A servo motor's stator is a ring of twelve separate teeth, each wound before the ring is closed. This is the sheet that makes up the middle 37 mm of each tooth's stack.

What it has to fit, measured from the motor's axis:
- a rotor 40.2 mm across, turning inside it;
- an aluminium frame with a 75 mm bore, shrunk on hot, which grows 0.06 mm more than steel in service;
- a coil of 57 turns of 0.71 mm wire on each tooth, over 0.2 mm slot paper;
- an insulator's peg, 1.94 mm across and 2 mm long, at radius 33.5 on the tooth's middle; it ends in the narrower sheets that make up the last 2.5 mm at each end of the stack, 0.5 mm short of this one;
- a 2.5 mm dowel through the frame, whose end reaches in to radius 36.6 on the middle of one tooth.

The teeth must hold together as a ring while they are handled, without welding. The field alternates at up to 300 Hz. About 26.6 million sheets are needed a year.

At 300 Hz solid iron would overheat, so the tooth is built from 0.5 mm M400-50A, punched from strip with a bonding varnish.

The bore is 41 mm, which leaves the rotor 0.4 mm all round. The back is cut to 75.09 mm: 0.09 mm tight in the frame when cold, and still 0.03 mm when hot. The tooth is 6.4 mm wide. The yoke must carry half its flux each way, and at the joints it is 3.6 mm deep, more than half the tooth. The pole shoes leave a slot mouth of only about 1.7 mm. That is no bar to winding, since each tooth is wound alone.

One side has a round tongue of 0.68 mm radius, with its centre 0.45 mm beyond the joint. Its neck is thus narrower than its head. It slides into the next tooth's socket along the axis and can't pull out sideways.

Every sheet has the dowel's groove, 2.7 mm wide and 1.1 mm deep, so one die serves all twelve teeth. The 2 mm peg hole stays empty in this sheet; it is there so that the end sheets can share its punch.

The model, in CadQuery:

```python
"""Stator lamination. One tooth with its share of the yoke; a tongue on one side slides into the next segment's socket and holds the ring shut."""

import math
import cadquery as cq

STATOR_SEAT_D = 75
SLOTS = 12
LAM_T = 0.5
STATOR_D, STATOR_BORE = STATOR_SEAT_D + 0.09, 41  # shrunk in with the frame at 140 C; a third of the fit is left at full heat
TOOTH_W, TOOTH_ROOT, YOKE_FACE = 6.4, 22.2, 32.8  # the flanks run between these two distances from the axis
SHOE = (21, 4.7)  # the back corner of the pole shoe
TONGUE_AT, TONGUE_R, TONGUE_OUT, TONGUE_PLAY = 35.8, 0.7, 0.45, 0.02  # its centre lies beyond the joint, so it locks in its socket
CLOCK_GROOVE = (1.1, 2.7)
PEG_AT = 33.5
PEG_D = 2


def polar(radius, angle):
    return radius * math.cos(math.radians(angle)), radius * math.sin(math.radians(angle))


def slope(angle):
    return math.tan(math.radians(angle))


HALF_PITCH = 180 / SLOTS


def both_sides(side):
    """An outline that is the same on both sides of the tooth's middle."""
    return [*[(x, -y) for x, y in side], *side[::-1]]


def tooth_face(side):
    """A sheet of the stator with that side: cut to the stator's bore and back, with the insulator's peg hole and the dowel's groove."""
    ring = cq.Workplane("XY").circle(STATOR_D / 2).circle(STATOR_BORE / 2).extrude(LAM_T)
    peg_hole = cq.Workplane("XY").center(PEG_AT, 0).circle(PEG_D / 2).extrude(LAM_T)
    groove = (
        cq.Workplane("XY")
        .center(STATOR_D / 2, 0)
        .rect(2 * CLOCK_GROOVE[0], CLOCK_GROOVE[1])
        .extrude(LAM_T)
        .edges("|Z")
        .fillet(0.25)
    )
    return (
        cq.Workplane("XY")
        .polyline(both_sides(side))
        .close()
        .extrude(LAM_T)
        .intersect(ring)
        .cut(peg_hole)
        .cut(groove)
    )


def tongue(angle, radius):
    return (
        cq.Workplane("XY")
        .transformed(rotate=(0, 0, angle))
        .moveTo(TONGUE_AT, TONGUE_OUT)
        .circle(radius)
        .extrude(LAM_T)
    )


SLOT_SIDE = [SHOE, (TOOTH_ROOT, TOOTH_W / 2), (YOKE_FACE, TOOTH_W / 2)]

lamination = (
    tooth_face([(STATOR_BORE / 2 - 2, SHOE[1] - 0.5), *SLOT_SIDE, (YOKE_FACE, YOKE_FACE * slope(HALF_PITCH)), polar(STATOR_D, HALF_PITCH)])
    .union(tongue(HALF_PITCH, TONGUE_R - TONGUE_PLAY))
    .cut(tongue(-HALF_PITCH, TONGUE_R))
)

result = lamination
```
